Design the fixed part of a 14 mm outer-rotor motor for a drone that flies in soot. Heights are from its foot.

It stands on a 1 mm plate with 0.2 mm of heat-conducting film between, held by four M2 x 4 screws from below on a 9 mm circle. It carries two bearings, 2 x 5 x 2.5 mm: the lower one flush with the foot, the upper one with its top at 8.7 mm. The wound stator has a 6.02 mm bore, sits from 4 to 8.5 mm, and its coils reach down to 3.3 mm. Its wire tails come down in a bundle 1.7 mm across at a radius of 4.6 mm, where three 1 mm leads join them and leave sideways along the plate. The turning bell is 14 mm across; its rim ends at 2.3 mm, with a 13 mm bore.

Loads are 1 N of upward thrust, 8.2 mN m of torque and 3 W of heat to pass into the plate. We build 1,200 a year.

Nearly everything here is concentric, and heat must reach the foot, so the base is one piece of 6061: turned, then milled and tapped for screws and leads.

A 6 mm column carries the stator outside and the bearings inside. The seats are 5.02 mm for retaining compound, so no pressing force goes through such small balls. Between them the bore narrows to 4.4 mm, which leaves a 0.31 mm shoulder for each outer ring. A 6.6 mm collar stops the stator at 4 mm.

The flange is 14 mm across and 2 mm thick, 0.3 mm below the bell's rim. A 12.6 mm lip rises inside that rim to 3 mm; the 0.2 mm gap and 0.7 mm overlap make soot turn a corner. The lip also gives the M2 threads 3 mm of metal, and the screws use 2.8.

The tails drop through a 1.8 mm well, and the leads leave by a channel 3.4 mm wide and 1.3 mm high, cut in the underside. This way alone would lead soot past the lip, since the bundle leaves 0.05 mm open all round it, so the tails are potted in the well with epoxy before the base is screwed down. The epoxy fills the 1.7 mm of well above the channel and is kept off the foot, which must lie flat on the film.

The part in CadQuery (millimetres):

```python
"""Motor base. Flange, labyrinth lip and the column that carries stator and bearings."""

import cadquery as cq

M2 = 2
MOTOR_D = 14
FLANGE_H = 2
FOOT_PCD = 9
LIP_D, LIP_Z = 12.6, 3  # labyrinth inside the bell's rim
COLUMN_D, COLUMN_Z, COLLAR_D, COLUMN_BORE = 6, 8.7, 6.6, 4.4
BEARING_D = 5
BEARING_H = 2.5
SEAT_PLAY = 0.02  # of every seat that is bonded with retaining compound
STATOR_Z = 4
WELL_AT, WELL_D, CHANNEL_AT, CHANNEL_W, CHANNEL_H = 4.6, 1.8, 4.9, 3.4, 1.3  # way out for the leads; the tails are potted in the well, against soot
LEAD_IN = 0.15

seat, bore, column, lead = (BEARING_D + SEAT_PLAY) / 2, COLUMN_BORE / 2, COLUMN_D / 2, LEAD_IN
section = [(seat + lead, 0), (MOTOR_D / 2 - lead, 0), (MOTOR_D / 2, lead), (MOTOR_D / 2, FLANGE_H), (LIP_D / 2, FLANGE_H), (LIP_D / 2, LIP_Z),
           (COLLAR_D / 2, LIP_Z), (COLLAR_D / 2, STATOR_Z), (column, STATOR_Z), (column, COLUMN_Z - lead), (column - lead, COLUMN_Z),
           (seat + lead, COLUMN_Z), (seat, COLUMN_Z - lead), (seat, COLUMN_Z - BEARING_H), (bore, COLUMN_Z - BEARING_H), (bore, BEARING_H), (seat, BEARING_H), (seat, lead)]
base = cq.Workplane("XZ").polyline(section).close().revolve(360, (0, 0, 0), (0, 1, 0))

foot_holes = cq.Workplane("XY").polarArray(FOOT_PCD / 2, 45, 360, 4).circle(M2 / 2).extrude(LIP_Z)
well = cq.Workplane("XY").center(WELL_AT, 0).circle(WELL_D / 2).extrude(LIP_Z)
channel = (
    cq.Workplane("XY")
    .center(CHANNEL_AT + MOTOR_D / 4, 0)
    .slot2D(MOTOR_D / 2 + CHANNEL_W, CHANNEL_W)
    .extrude(CHANNEL_H)
)

result = base.cut(foot_holes).cut(well).cut(channel)
```
